Until a cable is fitted, this plug keeps dust off the fibre ends in an optical transceiver's port, and a technician pulls it out with two fingers. Measured from the port's front face along its axis, the mouth is 12.6 x 7.9; two sprung arms, 3.4 high with tips at x 1.2, have catches 8.7 apart at x 2.6 and 9.6 of room behind them. The bore begins at x 5.4, 8.7 wide, with a funnel that brings its height down to 5.2 by x 6.6 and a 3.1 wide keyway along one face. It narrows to 5.1 high at its end wall, x 11.3, where a 6.4 x 2.5 ferrule stands 0.4 into it with two pins reaching forward to x 8.7. Nothing may touch ferrule or pins. One goes with each module, 100,000 a year.

A soft plug can seal by being slightly too big, so this one is moulded in thermoplastic elastomer. Its nose tapers with the bore and stays about 0.2 over the bore's height. It is a little narrower than the bore, so only top and bottom grip. The keyway stays open beside it, so the nose reaches the end wall and closes round the ferrule there.

A hollow 6.8 x 3.0 from x 5.4 to the end clears the ferrule and its pins. A slide in the mould forms it, and the tip is chamfered for entry.

Ridges 9.4 across sit behind the arms' catches and keep the plug from shaking out. Their slopes let it snap in and pull free.

A 10.6 x 6.2 collar ends 0.1 ahead of the arms' tips. From it a waisted stem with scooped faces leads to a 10 x 5.6 head, which gives two fingers something to pull against.

The model, in FreeCAD:

```python
"""Dust plug."""

import math

import FreeCAD as App
import Part
from FreeCAD import Vector

WIDTH = 18.35
HEIGHT = 8.5
PLAY = 0.1
PORT = (8.7, 5.1)
HOOK_X = 1.2
CATCH_X = 2.6
PORT_X = 5.4
PORT_END = 11.3
RIDGE_HALF = 4.8
LATCH_HALF = 1.7
MT = (6.4, 2.5)
GRIP, GRIP_FRONT, GRIP_T = (10, 5.6), -10.4, 2.2
COLLAR, COLLAR_X, STEM, STEM_WAIST = (10.6, 6.2), -1, (8.6, 4.8), (-4, 6.4)
SCOOP_R = 7
SCOOP_DEPTH = 0.9
PLUG_OVER = 0.4  # its nose's root over the port's height; draft leaves half of it where it grips


def rounded_rect(size, r, z=0.0):
    """A centred rectangle with rounded corners, as a wire at height z."""
    cx, cy = size[0] / 2 - r, size[1] / 2 - r
    centres = [(cx, cy), (-cx, cy), (-cx, -cy), (cx, -cy)]
    arcs = [
        Part.makeCircle(r, Vector(x, y, z), Vector(0, 0, 1), 90 * i, 90 * i + 90)
        for i, (x, y) in enumerate(centres)
    ]
    edges = []
    for i, arc in enumerate(arcs):
        following = arcs[(i + 1) % 4]
        edges += [arc, Part.makeLine(arc.Vertexes[-1].Point, following.Vertexes[0].Point)]
    return Part.Wire(edges)


def bar(x0, x1, size, r, taper=0.0):
    """A centred section, width by height, along x."""
    length = x1 - x0
    section = rounded_rect(size, r)
    if taper:
        inset = length * math.tan(math.radians(taper))
        end = rounded_rect((size[0] - 2 * inset, size[1] - 2 * inset), r - inset, length)
        solid = Part.makeLoft([section, end], True, True)
    else:
        solid = Part.Face(section).extrude(Vector(0, 0, length))
    # width to y, height to z, length to x
    solid.Placement = App.Placement(Vector(x0, 0, 0), App.Rotation(Vector(1, 1, 1), 120))
    return solid


def plate(half, half_height):
    """An outline mirrored about the x axis, extruded both ways along z."""
    outline = [(x, -y) for x, y in half] + half[::-1]
    points = [Vector(x, y, -half_height) for x, y in outline]
    face = Part.Face(Part.makePolygon(points + points[:1]))
    return face.extrude(Vector(0, 0, 2 * half_height))


neck, head = HOOK_X - PLAY, GRIP_FRONT + GRIP_T

# Finger grip on a waisted stem
half = [(head, STEM[0] / 2), (STEM_WAIST[0], STEM_WAIST[1] / 2), (COLLAR_X, STEM_WAIST[1] / 2)]
stem = plate(half, STEM[1] / 2)
scoops = [
    Part.makeCylinder(
        SCOOP_R,
        WIDTH,
        Vector((head + COLLAR_X) / 2, -WIDTH / 2, s * (STEM[1] / 2 + SCOOP_R - SCOOP_DEPTH)),
        Vector(0, 1, 0),
    )
    for s in (1, -1)
]
grip = bar(GRIP_FRONT, head, GRIP, 0.5)
front = min(grip.Faces, key=lambda f: f.CenterOfMass.x)
grip = grip.makeFillet(0.4, front.Edges)
seam = Part.makeBox(0.3, 0.3, HEIGHT, Vector(-0.15, -0.15, -HEIGHT / 2))
seam.rotate(Vector(0, 0, 0), Vector(0, 0, 1), 45)
seam.translate(Vector(GRIP_FRONT, 0, 0))  # seam down the grip
collar = bar(COLLAR_X, neck, COLLAR, 0.6)

# Nose, a little over the port's height, with ridges for the latch arms and room for ferrule and pins
nose = bar(neck, PORT_END, (PORT[0] - PLAY, PORT[1] + PLUG_OVER), 0.8, taper=0.5)
tip = max(nose.Faces, key=lambda f: f.CenterOfMass.x)
nose = nose.makeChamfer(0.2, tip.Edges)
half = [
    (CATCH_X, PORT[0] / 2 - PLAY),
    (CATCH_X + 0.4, RIDGE_HALF - PLAY),
    (CATCH_X + 1.2, RIDGE_HALF - PLAY),
    (PORT_X, PORT[0] / 2 - PLAY),
]
ridges = plate(half, LATCH_HALF - 0.2)
room = bar(PORT_X, PORT_END, (MT[0] + 0.4, MT[1] + 0.5), 0.4)

result = (
    stem.cut(scoops)
    .fuse(grip)
    .cut(seam)
    .fuse(collar)
    .fuse(nose)
    .fuse(ridges)
    .cut(room)
    .removeSplitter()
)
Part.show(result)
```
